When a 600 V switch blade leaves its contact, the arc must be led into steel plates and its gas upward, away from the neighbouring phase. This part does that and also caps the rotor's bearings. Three to a switch, 9,000 a year.

Datum: blade's plane x 0; rotor axis y 0 (up), z 0 (out).
- Blade: 4 thick, swings from 87 to 39 degrees above the outward direction, reach 94. A boss 18 across surrounds its front edge out to 44.
- Rotor: 38 across.
- Jaw: y 62 to 87, out to z 5.
- Plates: five, 34 wide, 44 high, 1.5 thick, feet at y 76, first at z 11, pitch 7. Each has a notch for the blade, 7 wide, up to y 98.
- Pole base: rim at z -13; a pillar at (-28, 28), top at z 10, for one 4.2 x 25 screw; a cheek under the rotor at x 17 to 19.5, out to z 6.
- Room: x -47.5 to 21.

A live cable screw at (-33.5, 72), below z -16, must be covered but still reached by an 8 mm hexagon key. When the blades land at OFF, the rotor kicks down and outward with about 400 N per pole, an estimate.

Heat and arc rule out ordinary thermoplastics. The chute is pressed from phenolic, with walls of about 3 and one degree of draft. The core forms all that opens to the back, and one slide forms the flue from above.

The flue has a pair of 1.8 mm grooves for each plate. Behind the plates it is blind, so most of the gas has to pass between them; about a quarter of the flue's area lies outside the outer two, 2.5 mm behind the first and 4 mm in front of the last. The front slot is 10 wide, which leaves 3 mm on each side of the blade, and widens to 22 for the boss.

The side walls are cut to a radius of 19.3 and close the rotor's bearings. The base's cheek takes the downward part of the kick at OFF, but the outward part reaches the single screw. The screw stands 28 mm to one side, so it takes more than the straight pull. Its tab is 12 deep, and 13 mm of thread hold in the pillar; pull-out is to be tested.

A thin shield reaches left over the cable screw. Its 10 mm slot passes the key.

The model, in CadQuery:

```python
"""Arc chute. x and y run from the brief's datum, but z runs out from the enclosure's back, 102 behind the rotor's axis."""

from math import radians, tan
import cadquery as cq

AXIS_Z = 102
DRAFT, PLAY = 1, 0.3
BASE_L = -50
BASE_TOP = 97
BASE_WALL = 2.5
LEFT_WALL_Z = 100
CHUTE_W, CHUTE_Y, CHUTE_Z, CHUTE_WALL = 39, (-8, 119), (89, 150), 3
CHUTE_SCREW, CHUTE_TAB_Z, CHUTE_TAB_T, SHIELD_Y = (-28, 28), 112, 12, 47
SPLITTER, SPLITTER_T, SPLITTER_Y = (34, 44), 1.5, 76
SPLITTER_Z = [113 + 7 * k for k in range(5)]
LUG_L = 21
LUG_TANG = 15
LINE_LUG = (-33.5, 54)
LUG_MIDDLE = (LUG_TANG + LUG_L) / 2
ROTOR_D = 38


def slab(x0, x1, y0, y1, z0, z1):
    return cq.Workplane("XY", origin=(x0, y0, z0)).box(x1 - x0, y1 - y0, z1 - z0, centered=False)


def drafted(x0, x1, y0, y1, z0, z1):
    """A block with these sizes at z1, which widens toward z0 by the draft."""
    grow = 2 * (z1 - z0) * tan(radians(DRAFT))
    return (
        cq.Workplane("XY", origin=((x0 + x1) / 2, (y0 + y1) / 2, z0))
        .rect(x1 - x0 + grow, y1 - y0 + grow)
        .extrude(z1 - z0, taper=DRAFT)
    )


def boss(at, d, z0, z1):
    """A round boss or core pin, d across at z1, which widens toward z0 by the draft."""
    high = abs(z1 - z0)
    return cq.Solid.makeCone(
        d / 2 + high * tan(radians(DRAFT)), d / 2, high, cq.Vector(*at, z0), cq.Vector(0, 0, z1 - z0)
    )


def chute_hollows():
    """All that opens to the back: the room round the jaw, and the reliefs behind tab and shield."""
    (z0, z1), half = CHUTE_Z, CHUTE_W / 2
    # the side walls cap the rotor's bearings
    bearing = cq.Workplane("YZ").center(0, AXIS_Z).circle(ROTOR_D / 2 + PLAY).extrude(half + 3, both=True)
    mouth = (
        cq.Workplane("YZ")
        .polyline([(-20, z0), (20.5, z0), (19, AXIS_Z + 2), (-20, AXIS_Z + 2)])
        .close()
        .extrude(half + 3, both=True)
    )
    return (
        drafted(CHUTE_WALL - half, half - CHUTE_WALL, CHUTE_Y[0] - 5, SPLITTER_Y - 4, z0, z1 - CHUTE_WALL)
        .union(drafted(-15, 15, SPLITTER_Y - 8, BASE_TOP, z0, SPLITTER_Z[0] - 1))
        .union(drafted(-40, -half - 0.5, CHUTE_SCREW[1] - 12, CHUTE_SCREW[1] + 9, z0, CHUTE_TAB_Z))
        .union(drafted(BASE_L, -half - 0.8, SHIELD_Y - 1, BASE_TOP + 1, z0, LEFT_WALL_Z - CHUTE_WALL))
        .union(bearing.union(mouth))
    )


def chute_vent():
    """The flue, with a pair of grooves for each splitter plate. The pocket behind the plates is blind, so gas passes between them or just outside the outer two."""
    z0, z1, top, half = CHUTE_Z[0] + CHUTE_WALL, CHUTE_Z[1] - CHUTE_WALL, CHUTE_Y[1] + 2, (SPLITTER[0] + PLAY) / 2
    vent = cq.Workplane("XY")
    for low, high, y in ((SPLITTER_Z[0] - 2, z1 - 1, SPLITTER_Y - 6), (z0 + 1, SPLITTER_Z[0] - 6, BASE_TOP + CHUTE_WALL)):
        vent = vent.union(drafted(-15, 15, low, high, -top, -y).rotate((0, 0, 0), (1, 0, 0), 90))
    for z in SPLITTER_Z:
        vent = vent.union(slab(-half, half, SPLITTER_Y, top, z, z + SPLITTER_T + PLAY))
    return vent


(z0, z1), half = CHUTE_Z, CHUTE_W / 2
chute = (
    drafted(-half, half, *CHUTE_Y, z0, z1)
    .union(drafted(CHUTE_SCREW[0] - 6, -half, CHUTE_SCREW[1] - 8, CHUTE_SCREW[1] + 8, CHUTE_TAB_Z, CHUTE_TAB_Z + CHUTE_TAB_T))
    .union(drafted(BASE_L + BASE_WALL + PLAY, -half, SHIELD_Y, BASE_TOP, LEFT_WALL_Z - CHUTE_WALL, LEFT_WALL_Z))  # shield over the line lug
    .cut(chute_hollows())
    .cut(chute_vent())
)

# slot for the blade
roof = cq.Workplane("XY", origin=(0, 0, z1 - CHUTE_WALL - 1))
blade_slot = roof.slot2D(2 * 87, 10, 90).extrude(CHUTE_WALL + 1)
blade_slot = blade_slot.union(roof.rect(22, 2 * 49).extrude(CHUTE_WALL + 1))
chute = chute.cut(blade_slot)

# it passes the 8 mm hexagon key; a wired lug's screw lies 14 mm down, beyond a fingertip
key_slot = (
    cq.Workplane("XY", origin=(LINE_LUG[0], LINE_LUG[1] + LUG_MIDDLE, LEFT_WALL_Z - 3))
    .slot2D(30, 10, 90)
    .extrude(3)
)
chute = chute.cut(key_slot)
chute = chute.cut(cq.Workplane(obj=boss(CHUTE_SCREW, 4.6, CHUTE_TAB_Z + CHUTE_TAB_T, CHUTE_TAB_Z)))

result = chute
```
